Opposite the blade of a strawberry gripper, something must hold the stalk against a 15 N cut and let the blade pass. Coordinates: x from the middle plane of the shut jaws, positive toward the blade; y back from the fingertips; h up from the carrying finger's flank. That finger's inner face is at x = −4.3, with pilot holes for 2.2 mm tapping screws at (−9, 21) and (−7.6, 9). Its 5 mm sponge pad tops out at h = −2. The blade lies at h = 0 to 0.5, with its edge from y = 8.7 to 27. Shut, the edge stands at x = −0.7; open, at 17.3 relative to this part. Its nearest screw head is 4 mm across, centred on y = 21 and reaching h = 2.1. Stalks enter from the tips and must never slip behind the blade's heel at y = 27, even with the jaws open. Expect wet leaves and 1,000 pieces a year.

A slot, a rebate and a cantilevered arm in one small piece would need slides in a mould, so at this volume it is printed in PA12 powder. Nylon also spares the blade's edge if they touch.

The body lies 2.5 mm thick on the finger's flank and drops a 1.8 mm lip in front of the inner face, so the finger backs the cut, not the two screws. The lip clears the pad by 0.2 mm.

The face stands at x = 0.7. Its slot, 1.2 mm high and 2.5 mm deep, has a flared mouth and leaves 1.1 mm beyond the blade's edge. The front slopes at 30° to lead stalks in.

An arm 3.5 mm wide crosses the throat from y = 25, so a stalk stops 2 mm before the blade's heel. It reaches x = 19, still 1.7 mm past the edge with the jaws open. It passes 0.55 mm above the blade and 2 mm behind the screw head.

The model, in CadQuery:

```python
"""Anvil. The blade passes through the stalk into its slot. Its arm lies across the throat, over the blade, and stops a stalk before the blade's heel."""

import math
import cadquery as cq

JAW_STROKE = 9
PAD_THICK = 5  # firm closed-cell sponge, 150 kPa at 25%: 12 N pad on pad, 2 N on a 1.4 stalk
OVERLAP = 0.7  # how far each pad, the blade and the anvil pass the middle when the jaws are shut
FINGER_END = 202
FINGER_INNER = PAD_THICK - OVERLAP
FINGER_OUTER = (14, 10.5)
BLADE_SCREWS = [(9, 181), (7.6, 193)]
BLADE_HEEL = 175
BLADE_LEAD_IN = 30
ANVIL_THICK = 2.5
ANVIL_SLOT = (-0.45, 0.75)
ANVIL_SLOT_DEPTH = 2.5
ANVIL_LIP = 1.8
ANVIL_THROAT = (173.5, 177)  # the slot from the finger's top
BLADE_POINTS = [(-x, FINGER_END - z) for x, z in BLADE_SCREWS]  # staggered, so that a blade fits one way only


def cutter_blank(thick):
    """Its front slopes from the finger's face to the edge, and leads a stalk in between the pads."""
    length, slope = FINGER_END - BLADE_HEEL, PAD_THICK / math.tan(math.radians(BLADE_LEAD_IN))
    blank = (
        cq.Workplane("XY")
        .polyline([(OVERLAP, length), (OVERLAP, slope), (-FINGER_INNER, 0), (-FINGER_OUTER[1], 0), (1 - FINGER_OUTER[0], length)])
        .close()
        .extrude(thick)
        .edges("|Z")
        .sort(lambda e: e.Center().x)[:2]
        .fillet(1.5)
    )
    holes = cq.Workplane("XY").pushPoints(BLADE_POINTS).circle(1.2).extrude(thick)
    return blank.cut(holes)


(low, high), length = ANVIL_SLOT, FINGER_END - BLADE_HEEL
anvil = cutter_blank(ANVIL_LIP + ANVIL_THICK).translate((0, 0, -ANVIL_LIP))

# rebate for the finger, which backs the cut
rebate = cq.Workplane("XY").box(FINGER_OUTER[0], length, ANVIL_LIP, centered=False).translate((-FINGER_INNER - FINGER_OUTER[0], 0, -ANVIL_LIP))
slot = (
    cq.Workplane("XZ")
    .polyline([
        (OVERLAP, high + 0.3),
        (OVERLAP - 0.5, high),
        (OVERLAP - ANVIL_SLOT_DEPTH, high),
        (OVERLAP - ANVIL_SLOT_DEPTH, low),
        (OVERLAP - 0.5, low),
        (OVERLAP, low - 0.3),
    ])
    .close()
    .extrude(-length)
)
arm = (
    cq.Workplane("XY")
    .box(FINGER_OUTER[1] + 2 * JAW_STROKE + 1, ANVIL_THROAT[1] - ANVIL_THROAT[0], ANVIL_THICK, centered=False)
    .edges("|Z")
    .fillet(1)
    .translate((-FINGER_OUTER[1], FINGER_END - ANVIL_THROAT[1], high + 0.3))
)

result = anvil.cut(rebate).cut(slot).union(arm)
```
